- Limits how far a floating scrubbing deck sinks, and closes the lower end of its hood. One at each end of the roller, 4,000 a year.
- Datum: y to the rear from the roller's axis, z up from the floor on which the bristles just touch.
- The roller's axis is at z 32. The bristles may give 2 mm, no more.
- It lies flat on a steel arm with M3 threads at y ±25, z 15.5. The roller's end is at least 15 mm from the arm.
- Screw tips stand out of the arm up to 22 mm from the roller's axis.
- The hood leaves room from y −40 to 35. At the right end the skid lies on a steel plate behind an opening in the arm, whose front edge is at y −33.
- Load: 13 N while sliding on wet tile, grit and carpet trims, in both directions.

It rubs on the floor for its whole life, so the material comes first. Acetal slides well when wet, hardly swells and doesn't mark tile. The shape is flat, so I laser-cut it from 5 mm sheet and drill the two holes in a jig. That leaves at least 10 mm to the roller.

The lower edge is at z 1.5, which stops the deck once the bristles have given about 1.5 mm. Its flat is a little over 22 mm long, so 13 N makes about 0.12 MPa once it has bedded in.

That height leaves 0.5 mm to wear. Whatever the floor takes off the middle of the flat, the bristles give as much more, so a skid that starts at z 2 would keep the limit of 2 mm only while it is new. The skids must be changed once 0.5 mm has worn off, when they measure 7 mm under the round cut.

From the flat both ends rise to z 13, at 30°. The skid rides up a trim instead of catching on it, whichever way the robot drives. Overall it is 64 mm long and fits inside the hood, and clears the edge of the right arm's opening by 1 mm.

A round cut of 23 mm radius about the roller's axis clears the screw tips by 1 mm. It leaves a new skid 7.5 mm of material below, at the thinnest place.

CAD program (build123d, mm):

```python
"""Skid. Closes an end of the hood, and lifts the deck over a trim. x runs to the rear and y up."""

from build123d import *

Z = Vector(0, 0, 1)
SIDES = (-1, 1)
CLEAR = {3: 3.4, 4: 4.5, 5: 5.5, 6: 6.6}  # clearance holes by thread; tapped holes are drawn at the thread's size
ROLLER_D = 64
ROLLER_Z = ROLLER_D / 2
SKID_T, SKID_HALF, SKID_SCREWS = 5, [(12, 1.5), (32, 13), (32, 22)], [(s * 25, 15.5) for s in SIDES]  # the deck lands on two skids once the bristles have given 1.5 mm; 0.5 mm may wear off
HOUSING_PCD = 41


def at(point, way=Z, x=None):
    return Location(Plane(point, x_dir=x, z_dir=way))


def drill(points, d, way=Z, depth=6):
    """Holes that reach depth to both sides of each point."""
    with Locations(*[at(p, way) for p in points]):
        Hole(d / 2, depth)


with BuildPart() as skid:
    with BuildSketch() as outline:
        Polygon(*SKID_HALF, *[(-x, y) for x, y in SKID_HALF[::-1]], align=None)
        fillet(outline.vertices(), 3)
        with Locations((0, ROLLER_Z)):
            Circle(HOUSING_PCD / 2 + 2.5, mode=Mode.SUBTRACT)
    extrude(amount=SKID_T)
    drill(SKID_SCREWS, CLEAR[3])

result = skid.part
```
